Housing of one small switch under a hoist pendant's contact plate.

Datum: plate underside, switch centre; x along the row, y across, z up.
- Switches in pairs 10 mm apart in x, the pairs every 30 mm, and a single one at the end of the row. A 1.2 mm lid closes the +x side; its studs are 3 mm round at y ±6.7, z -20.7, and 1.1 × 6 mm at y ±18.95, z -11.2, with 1 mm heads.
- Two 2.9 mm screws at y ±14.8 enter 7.7 mm.
- Plunger: 7 × 5 mm, z -1.5 to -12, with a 3 mm wide nose upward; moves down 5 mm. Its 4 mm spring stands on z -23. It carries a 16.2 mm bar along y.
- Terminals, 7.2 mm wide, 1 mm thick: y ±3.9 to ±18.5 at z -16.4; or at that height only from y ±9.5 outward, with a leg there up to an arm at z -3.1 that reaches in to y ±3.9. The case takes either.
- M3.5 clamp screws from below at y ±14.8, 0.8 N m.
- 230 V, 10 A.
- 390,000 a year.

With 390,000 a year, one case for both kinds of terminal saves a second tool. It is injection moulded in flame-retardant glass-filled nylon, since arcs burn inside it.

All pockets for the inner parts open to the +x side, so the parts are laid in and the mould pulls straight, except for two side pins that form the plate screws' holes. The case is 8.6 mm thick. With the lid that makes 9.8 mm in the 10 mm pitch. The room inside is 7.4 mm deep, which leaves a 1.2 mm back wall.

The terminals have 0.2 mm of play in that depth. When a clamp screw is tightened, the 14.6 mm long strip bears with about 800 / 14.6 = 55 N at each end, on the back wall and on the lid. The bent terminal is only 9 mm long at the screw's height, so it can bear with up to 800 / 9 = 89 N.

The plunger's chamber runs from z -1.5 to -17, its length plus the 5 mm stroke. The plate screws get blind holes, 2.4 mm wide and 8.3 mm deep. Recesses in the back keep the walls round them even. The lower corners are open for wires and screwdriver.

The part in CadQuery (millimetres):

```python
"""Block case."""

import cadquery as cq

DRAFT = 0.6
FREE_PLAY = 0.2
SMALL_PILOT = 2.4
SMALL_DEPTH = 8.3
BLOCK_T = 9.8
BLOCK_L = 39
BLOCK_H = 24.4
ROOM = 7.4
CHAMBER = (-1.5, -17)
PEG_R, PEGS, TAB_T, TAB_W, TAB_Z, STAKE_H, STAKE_LAP, SCREW_ROOM = 1.5, [(-6.7, -20.7), (6.7, -20.7)], 1.1, 6, -11.2, 1, 0.8, 5
PLUNGER_W = 5
NOSE_W = 3
WINDOW = (-3, -11)
SPRING_FLOOR = -23
GUIDE_RIB = 1.4
STRIP = 1
STRIP_Y = (3.9, 18.5)
LEG_Y = 9.5
SCREW_Y = 14.8
LAND_Z = -16.4
ARM_Z = -3.1
BRIDGE_L = 16.2
TAP_SCREW_L = 6
TIP_Y = 6
RETURN_SPRING_D = 4

back = cq.Plane(origin=(-BLOCK_T / 2, 0, 0), xDir=(0, 1, 0), normal=(1, 0, 0))
mouth = cq.Plane(origin=(ROOM / 2, 0, 0), xDir=(0, -1, 0), normal=(-1, 0, 0))


def lid_studs(plane, grow):  # two pegs and two tabs, beside the ends of the terminals, where the screws' torque bears on the lid
    tab_y = (BLOCK_L - TAB_T) / 2
    return (
        cq.Workplane(plane)
        .pushPoints(PEGS)
        .circle(PEG_R + grow)
        .pushPoints([(-tab_y, TAB_Z), (tab_y, TAB_Z)])
        .rect(TAB_T + 2 * grow, TAB_W + 2 * min(grow, FREE_PLAY))
    )


def stake_heads(play=0):
    return lid_studs(back, STAKE_LAP + play).extrude(STAKE_H)


def shoulder_cores():
    profile = cq.Sketch().rect(6, 5.5).vertices().fillet(1.5)
    cores = cq.Workplane(back)
    for y in (-SCREW_Y, SCREW_Y):
        core = (
            cq.Workplane(back)
            .placeSketch(profile.moved(cq.Location(cq.Vector(y, -SMALL_DEPTH / 2, 0))))
            .extrude(2.2, taper=1)
        )
        cores = cores.add(core)
    return cores.combine()


end, chamber = BLOCK_L / 2, BRIDGE_L / 2 + 0.3
leg, spring = (LEG_Y - 0.1, LEG_Y + STRIP + 0.1), RETURN_SPRING_D / 2 + 0.2
pockets = [  # y from and to (mirrored), z from and to, depth
    (-chamber, chamber, *CHAMBER, ROOM - GUIDE_RIB),  # bridge
    (-PLUNGER_W / 2 - 0.25, PLUNGER_W / 2 + 0.25, *CHAMBER, ROOM),  # plunger
    (-NOSE_W / 2 - 0.25, NOSE_W / 2 + 0.25, 1, WINDOW[0], ROOM),  # its nose
    (-spring, spring, LAND_Z, SPRING_FLOOR - 0.05, ROOM - GUIDE_RIB),  # return spring
    (STRIP_Y[0] - 0.1, chamber, *CHAMBER, ROOM),  # fixed tip
    (TIP_Y, leg[1], ARM_Z + STRIP + 0.1, ARM_Z - STRIP, ROOM),  # NC arm
    (*leg, ARM_Z, LAND_Z, ROOM),  # NC leg
    (leg[0], SCREW_Y, LAND_Z + 2 * STRIP + 0.2, LAND_Z, ROOM),  # NC knee
    (TIP_Y, STRIP_Y[1] + 0.1, LAND_Z + STRIP + 0.1, LAND_Z - 0.1, ROOM),  # screw land
    (SCREW_Y - SCREW_ROOM / 2, SCREW_Y + SCREW_ROOM / 2, LAND_Z + TAP_SCREW_L + 0.6, LAND_Z, ROOM - 1),  # screw tip
    (SCREW_Y - ROOM / 2, end + 1, LAND_Z + 0.2, -BLOCK_H - 1, ROOM),  # screw head and wire
    (end - TAB_T, end + 1, CHAMBER[0], TAB_Z + TAB_W / 2 + 1.4, ROOM),  # thins the wall at the pilot hole
]

# the ends and the bottom are drafted, the top is square to the back
case = (
    cq.Workplane(back)
    .rect(BLOCK_L, 2 * BLOCK_H)
    .extrude((BLOCK_T + ROOM) / 2, taper=DRAFT)
    .cut(cq.Workplane("XY").box(2 * BLOCK_L, 2 * BLOCK_L, 2 * BLOCK_H, centered=(True, True, False)))
)
for y0, y1, z0, z1, depth in pockets:
    for y in {(y0 + y1) / 2, -(y0 + y1) / 2}:
        case = case.cut(
            cq.Workplane(mouth)
            .center(y, (z0 + z1) / 2)
            .rect(y1 - y0, abs(z1 - z0))
            .extrude(depth, taper=DRAFT)
        )
case = case.cut(lid_studs(mouth, 0.12).extrude(BLOCK_T - STAKE_H, taper=DRAFT))
case = case.cut(stake_heads(0.1)).cut(shoulder_cores())
case = case.cut(
    cq.Workplane("XY")
    .pushPoints([(0, -SCREW_Y), (0, SCREW_Y)])
    .circle(SMALL_PILOT / 2)
    .extrude(-SMALL_DEPTH)
)

result = case
```
